The outer length of a drone's spray boom carries the last nozzle. Its inner end sits 27 mm deep in a splice of 16.2 mm bore, crossed by an upright M4 eye bolt 19 mm from that end, which also takes a stay wire. A nozzle clamp with a 16 mm bore, 14 mm wide, is centred 486 mm from the same end; with nozzle and tip it weighs about 60 g. The outer end is closed by a push-in plug with an 11 mm stem, made for a 1 mm wall. Landings reach 3 g, and pesticide drips on everything. Build rate: 600 pieces a year.

Splice and clamp settle the outside at 16 mm and the plug suits a 1 mm wall, so I check whether that stock size is strong enough. At the splice's mouth, nozzle and tube at 3 g give about 1.3 N m. A 16 × 1 mm tube has a section modulus of 166 mm³, so it sees 8 MPa. It is ample, and weighs only 65 g.

Drawn 6061-T6 is sawn to 515 mm and anodised against the spray. The clamp ends at 493 mm, so 22 mm stay free beyond it. That is room to slide the clamp when the nozzle is set, and the plug's stem stays clear of the clamped length.

The only hole is 4.2 mm through both walls, 19 mm from the inner end, drilled in a jig. It fits the M4 bolt closely, because the bolt clocks the tube in the splice.

CAD program (build123d, mm):

```python
"""Outer boom."""

from build123d import *

DOWN = (Align.CENTER, Align.CENTER, Align.MAX)
CLOSE = {3: 3.2, 4: 4.2}  # holes for bolts that locate
BOOM_D = 16
BOOM_WALL = 1
SPLICE_AT = 430
BOOM_END = 946
SPLICE_LAND = 2
SPLICE_BOLTS = 40
OUTER_BOOM_L = BOOM_END - SPLICE_AT - SPLICE_LAND / 2


def toward(point, direction):
    """A place at the point, with its z along the direction."""
    return Location(Plane(point, z_dir=direction))


def bore(d, depth, lead_in=0.0):
    """A flat-bottomed hole down from each current location."""
    Cylinder(d / 2, depth, align=DOWN, mode=Mode.SUBTRACT)
    if lead_in:
        Cone(d / 2, d / 2 + lead_in, lead_in, align=DOWN, mode=Mode.SUBTRACT)


SPLICE_BOLT_IN = (SPLICE_BOLTS - SPLICE_LAND) / 2
OUTER_BOOM_HOLES = [(SPLICE_BOLT_IN, CLOSE[4], (-1, 0, 0), BOOM_D)]
d = BOOM_D
wall = BOOM_WALL
length = OUTER_BOOM_L
holes = OUTER_BOOM_HOLES

with BuildPart() as part:
    with BuildSketch():
        Circle(d / 2)
        Circle(d / 2 - wall, mode=Mode.SUBTRACT)
    extrude(amount=length)
    for z, hole, way, depth in holes:
        with Locations(toward(Vector(0, 0, z) + Vector(way) * (d / 2), way)):
            bore(hole, depth)

result = part.part
```
